We need one rope wheel that works in two places on a hoist: at the arm's tip and in the hook's pulley block.

The rope is 6.5 mm steel wire with 3.0 kN in it. In the block it turns through 180°, so the wheel carries 6.0 kN; at the tip it turns about 90°. The two falls hang 140 mm apart, centre to centre. The rope runs at 30 m/min and reaches the tip up to 1.1° out of plane.

Measured from the wheel's mid-plane, the side plates stand 23 mm away in the block and 23.5 mm at the tip. The axle is a fixed 20 mm pin with two sealed ball bearings, 20 x 47 x 14. A 6 mm spacer separates their inner rings, and another 6 mm spacer fills each side of the block. A slack rope must not slip down beside the wheel. Dusty hall; 300 a year.

The falls' spacing fixes the rope's centre at 140 mm, which is 21.5 rope diameters. C45 stands the rope's wear, and 300 a year suit turning from sawn round bar, drilled through: with 41 mm at the rib and 152 mm at the rim, a tube would need a wall of over 55 mm. Rim, groove and one bearing seat come from one holding, so they run true together.

The groove has a 3.5 mm radius under the 6.5 mm rope and opens at 45°, which accepts the 1.1° of slant. It is 9.25 mm deep, to a rim of 152 mm.

The rim is 43 mm wide. That leaves 1.5 mm to each side plate in the block and 2 mm at the tip, both less than a third of the rope. Below the rim the body narrows to 34 mm, the width of both bearings and their spacer.

Each 47 mm seat has 0.015 mm of interference. A 6 mm rib between the seats locates the outer rings.

The part in build123d (millimetres):

```python
"""Sheave."""

import math
from build123d import *

WHEEL_PRESS = 0.015
ROPE_D = 6.5
SHEAVE_R = 70
SHEAVE_OD = 152
SHEAVE_W = 34
RIM_W = 43
RIM_BORE = 132
SHORT_SPACER = 6


def outline(*corners, plane=Plane.XY):
    """A sketch through corners (u, v), each with an optional callout: "R2" rounds it, "C1" chamfers it."""
    points, edges, ends = [Vector(*c[:2]) for c in corners], [], []
    for k, corner in enumerate(corners):
        here = points[k]
        back, ahead = (points[k - 1] - here).normalized(), (points[(k + 1) % len(points)] - here).normalized()
        if len(corner) == 2:
            ends.append((here, here))
            continue
        size, half = float(corner[2][1:]), math.radians(back.get_angle(ahead)) / 2
        leg = size / math.tan(half) if corner[2][0] == "R" else size
        first, last = here + back * leg, here + ahead * leg
        crown = here + (back + ahead).normalized() * (size / math.sin(half) - size)
        edges.append(Edge.make_three_point_arc(first, crown, last) if corner[2][0] == "R" else Edge.make_line(first, last))
        ends.append((first, last))
    edges += [Edge.make_line(a[1], b[0]) for a, b in zip(ends, ends[1:] + ends[:1]) if (a[1] - b[0]).length > 1e-6]
    face = Face(Wire.combine(edges)[0])
    return plane * (face if face.normal_at().Z > 0 else -face)


def half_section(*corners):
    """The sketch of a turned piece, from corners (diameter, z) with their callouts."""
    return outline(*[(c[0] / 2, *c[1:]) for c in corners], plane=Plane.XZ)


def rope_groove(root, rim):
    """Corners of a groove for the rope, 45 degrees open, with its bottom at the root diameter."""
    radius, flank = ROPE_D / 2 + 0.25, math.radians(22.5)
    apex = root - 2 * radius * (1 / math.sin(flank) - 1)
    mouth = (rim - apex) / 2 * math.tan(flank)
    return (rim, -mouth), (apex, 0, f"R{radius}"), (rim, mouth)


h, rim, rib, seat = SHEAVE_W / 2, RIM_W / 2, SHORT_SPACER / 2, 47 - WHEEL_PRESS  # for bearings 6204
dish = RIM_BORE - 2 * (rim - h)
with BuildPart() as sheave:
    revolve(half_section((seat, -h, "C0.5"), (dish, -h), (RIM_BORE, -rim), (SHEAVE_OD, -rim, "C0.5"), *rope_groove(2 * SHEAVE_R - ROPE_D, SHEAVE_OD), (SHEAVE_OD, rim, "C0.5"), (RIM_BORE, rim), (dish, h),
                         (seat, h, "C0.5"), (seat, rib), (41, rib), (41, -rib), (seat, -rib)), Axis.Z)

result = sheave.part
```
